One air hose must feed five digits of a therapy glove. The part that splits the air sits in a wrist box.

Datum: middle of the box's underside; X across the wrist, Y toward the fingers, Z up.

1. Four tubes leave toward +Y at x = ±8.75 and ±26.25 mm. The supply hose joins from -Y at x = 26.25, and the thumb's tube at x = -26.25. All have a 4 mm bore and lie at z = 7.
2. The part rests at z = 1.8, centred on y = -5, between ribs 9.1 mm apart at x = ±17.5. Posts 7.2 mm thick stand at x = ±33.5, y = 0.
3. A separate lid is sealed onto its top at z = 11. The lid's skirt is 56.9 × 5.9 mm, with 1.45 mm corners, and 2.5 mm deep.
4. Air: +105 or -55 kPa, up to 45 cm³ in a second.
5. 20,000 a year.

A closed chamber with six side ports can't be moulded in one piece, so this is an open trough in ABS, which the lid can be solvent-cemented to.

The trough is 60 × 9 mm outside and 57 × 6 mm at the mouth, 0.05 mm wider on each side than the lid's skirt, for cement. The rim is about 1.4 mm thick and the floor 1.5 mm. At 105 kPa a side wall 7.7 mm high bends with p·h²/8 = 0.78 N mm per mm, or 2.3 MPa.

The mould parts at z = 7, through the axes of all six barbs, and the outside tapers up and down from there. Slides on the two long sides carry the pins for the bores.

Each barb is 4.8 mm on a 4.1 mm root. The 2.2 mm bore leaves about 0.9 mm of wall there, and the whole supply passes the inlet at about 12 m/s. The bores' tops lie 2.9 mm below the rim, clear of the lid's skirt.

The model, in build123d:

```python
"""Distributor."""

from build123d import *

DRAFT, ROOT_R = 1, 0.5  # of mouldings; ROOT_R rounds their inside corners
BARB_D, BARB_ROOT, BARB_L, AIR_BORE = 4.8, 4.1, 7, 2.2
BOX_WALL = 1.8
BOX_SPLIT = 7
PORT_PITCH = 17.5
PORTS = {name: (k - 1.5) * PORT_PITCH for k, name in enumerate(("index", "middle", "ring", "little"))}
RAIL_L, RAIL_W, RAIL_Y, RAIL_TOP, RAIL_WALL = 60, 9, -5, 11, 1.5  # the distributor


def turned(profile, root=0):
    """A solid about X from its (x, diameter) corners; the square inside ones are rounded by root, or as far as their step allows."""
    corners = [Vector(x, d / 2) for x, d in profile]
    with BuildPart() as part:
        with BuildSketch() as half:
            Polygon((profile[0][0], 0), *corners, (profile[-1][0], 0), align=None)
            for before, corner, after in zip(corners, corners[1:], corners[2:]):
                if root and (corner - before).normalized().cross((after - corner).normalized()).Z > 0.9:
                    step = min((corner - before).length, (after - corner).length)
                    fillet(half.vertices().sort_by_distance(corner)[0], min(root, 0.8 * step))
        revolve(axis=Axis.X)
    return part.part


def barb(x, way=1):
    """The corners of a barb for a 4 mm bore that begins at x."""
    return [(x + way * reach, d) for reach, d in ((0, BARB_ROOT), (3.5, BARB_ROOT), (3.5, BARB_D), (4, BARB_D), (BARB_L, BARB_ROOT))][::way]


def rail_port(x, way):
    """A barb's root on the distributor, X out along the barb: way 1 toward the fingers, -1 toward the elbow."""
    return Pos(x, RAIL_Y + way * RAIL_W / 2, BOX_SPLIT) * Rot(0, 0, 90 * way)


INLET_PORT, THUMB_PORT = rail_port(PORTS["little"], -1), rail_port(PORTS["index"], -1)
RAIL_PORTS = [*[rail_port(x, 1) for x in PORTS.values()], INLET_PORT, THUMB_PORT]


def rail_room():
    with BuildPart() as room:
        with BuildSketch(Plane.XY.offset(RAIL_TOP)):
            with Locations((0, RAIL_Y)):
                RectangleRounded(RAIL_L - 2 * RAIL_WALL, RAIL_W - 2 * RAIL_WALL, 1.5)
        extrude(amount=BOX_WALL + RAIL_WALL - RAIL_TOP, taper=DRAFT)
        fillet(room.edges().group_by(Axis.Z)[0], ROOT_R)
    return room.part


def rail_bore(reach):
    return turned([(-RAIL_WALL - 1, AIR_BORE), (reach, AIR_BORE + reach / 100)])


with BuildPart() as rail:
    for height in (RAIL_TOP - BOX_SPLIT, BOX_WALL - BOX_SPLIT):
        with BuildSketch(Plane.XY.offset(BOX_SPLIT)):
            with Locations((0, RAIL_Y)):
                RectangleRounded(RAIL_L, RAIL_W, 2.5)
        extrude(amount=height, taper=DRAFT)
    with Locations(*RAIL_PORTS):
        add(turned([(-1, BARB_ROOT + 2 * ROOT_R + 0.2), (0.05, BARB_ROOT + 2 * ROOT_R + 0.2), (0.05, BARB_ROOT), *barb(0)[1:]], ROOT_R))
        add(rail_bore(2 * BARB_L), mode=Mode.SUBTRACT)
    add(rail_room(), mode=Mode.SUBTRACT)

result = rail.part
```
